One corner of a drone's landing gear, 400 a year. Datum: floor under the drone's centre, x sideways, y fore and aft, z up.

The top end stands upright in a 20.1 socket at x 164.5, y 146, from z 505 to its floor at 532. An M4 bolt crosses it at z 517, level, 120 degrees from +x in plan. A clamp for 20 mm tube holds it upright from z 481 to 495. A second clamp grips it at (183.6, 176.7, 377), on the straight line to the floor.

The lower end lies along y at x 272, z 17.5, and butts at y 128 on a 16.8 mm spigot that reaches 50 mm into it to y 178. A level 3 mm pin crosses both at y 152.

It should touch down at least 210 fore or aft of the centre. A crate 300 wide and 300 high stands between the legs. A hard landing gives 280 N at the foot, about 30 N m at the second clamp. Foam tube, 35 outside, goes over the lower bend.

Clamps, socket and spigot all want a round tube, 20 outside with a bore just over 16.8, so it is 20 x 1.5. One bent tube needs no joint between socket and skid.

The section modulus is 375 mm³, so 30 N m gives 80 MPa, well inside 6061-T6. In that temper the tube would crack in tight bends. It is bent in the softer T4 temper, then aged to T6, and drilled in a jig afterwards so that the holes are true to the finished shape.

The knee is at z 455. With a 55 mm bend radius the tube is upright from z 467, below the upper clamp. From there it runs straight through the second clamp to a corner at (272, 318, 17.5). The lower bend ends at y 238, which sets the touchdown. At crate height the leg's inside is about 190 from the centre, against the 150 needed.

Both bends share the one radius, and so one tool.

The part in CadQuery (millimetres):

```python
"""Leg A."""

import math
import cadquery as cq

FIT_HOLE = 4.1  # for a 4 mm rivet or a bolt in shear
CROSS_PIN_D = 3  # ISO 8752 spring pins, in jig-drilled holes, place and clock the frame's fittings
ARM_ANGLE = 60
RING_X = 232
EAR_Y = 29
LEG_WALL = 1.5
HALF_ANGLE = math.radians(ARM_ANGLE / 2)
STRUT_OFFSET = RING_X * math.cos(HALF_ANGLE) + EAR_Y * math.sin(HALF_ANGLE)
LEG_D, LEG_BEND = 20, 55
LEG_Y, LEG_TOP, KNEE_Z = 146, 532, 455
LEG_X = (STRUT_OFFSET - LEG_Y * math.sin(HALF_ANGLE)) / math.cos(HALF_ANGLE)
FOAM_D = 35
SKID_X, SKID_CORNER_Y, SKID_Z = 272, 318, FOAM_D / 2
COLLAR_Y = 127
SPIGOT_BEAD = 1
SPIGOT_PIN = 25
SOCKET_BOLT_Z = 517
KNEE, SKID_CORNER = cq.Vector(LEG_X, LEG_Y, KNEE_Z), cq.Vector(SKID_X, SKID_CORNER_Y, SKID_Z)

LEG_PATH = [
    cq.Vector(LEG_X, LEG_Y, LEG_TOP),
    KNEE,
    SKID_CORNER,
    cq.Vector(SKID_X, COLLAR_Y + SPIGOT_BEAD, SKID_Z),
]


def bent_tube(corners, radius, d, bore):
    path = cq.Wire.makePolygon(corners).fillet(radius)
    return (
        cq.Workplane(cq.Plane(origin=corners[0], normal=corners[1] - corners[0]))
        .circle(d / 2)
        .circle(bore / 2)
        .sweep(path)
    )


# The level direction of the M4 bolt through the top end.
way = cq.Vector(-math.sin(HALF_ANGLE), math.cos(HALF_ANGLE), 0)

bolt_hole = (
    cq.Workplane(cq.Plane(origin=(LEG_X, LEG_Y, SOCKET_BOLT_Z), normal=way))
    .circle(FIT_HOLE / 2)
    .extrude(LEG_D, both=True)
)
pin_hole = (
    cq.Workplane("YZ", origin=(SKID_X, COLLAR_Y + SPIGOT_PIN, SKID_Z))
    .circle(CROSS_PIN_D / 2)
    .extrude(LEG_D, both=True)
)

result = bent_tube(LEG_PATH, LEG_BEND, LEG_D, LEG_D - 2 * LEG_WALL).cut(bolt_hole).cut(pin_hole)
```
